An upright oil vessel stands in a compressor's cabinet. We need its lower end, which also holds it to the floor. 1,500 a year.

Positions are from the vessel's axis: x to the right, y to the back.

- Shell: steel tube, 152.4 outside and 5 thick, welded on all round.
- Floor: folded sheet with M8 nuts beneath it at x ±88, y ±52. The bolts go in from above, beside the shell.
- Pressure: the safety valve lifts at 14 bar. In service it rises from 0 to 10 bar at each start, up to 20 times an hour.
- Contents: oil at about 80 °C.
- Room: 88 to the front, 99 to the back and 120 to the right.

One flat plate does both jobs: it closes the tube and is the foot. That saves separate brackets and their welds.

It is laser-cut from 15.88 mm S235, which welds readily to the shell, and its four bolt holes are drilled in a jig.

- **Thickness.** A flat end bulges under pressure and bends the weld round its edge, here at every start. A thick plate keeps that small. At 14 bar, taken as freely supported over the 142.4 bore, it sees 1.24 × 1.4 × 71.2² / 15.88² = 35 MPa.
- **Outline.** At 166.4 deep it leaves a ledge of 7 in front of and behind the shell for the weld, and stays inside the 88 at the front. At 204 wide it reaches 14 beyond the bolts.
- **Bolts.** Their 9 mm holes have their centres 26 from the shell's wall, so a socket fits over the heads.

The part in CadQuery (millimetres):

```python
"""Vessel base."""

import cadquery as cq

CLEAR = {4: 4.5, 5: 5.5, 6: 6.6, 8: 9, 10: 11, 12: 13.5}  # ISO 273
VESSEL_D = 152.4
VESSEL_BASE_T = 15.88
VESSEL_HOLES = [(x, y) for x in (-88, 88) for y in (-52, 52)]

result = (
    cq.Workplane("XY")
    .rect(204, VESSEL_D + 14)
    .extrude(-VESSEL_BASE_T)
    .edges("|Z")
    .fillet(30)
    .cut(
        cq.Workplane("XY")
        .pushPoints(VESSEL_HOLES)
        .circle(CLEAR[8] / 2)
        .extrude(-VESSEL_BASE_T)
    )
)
```
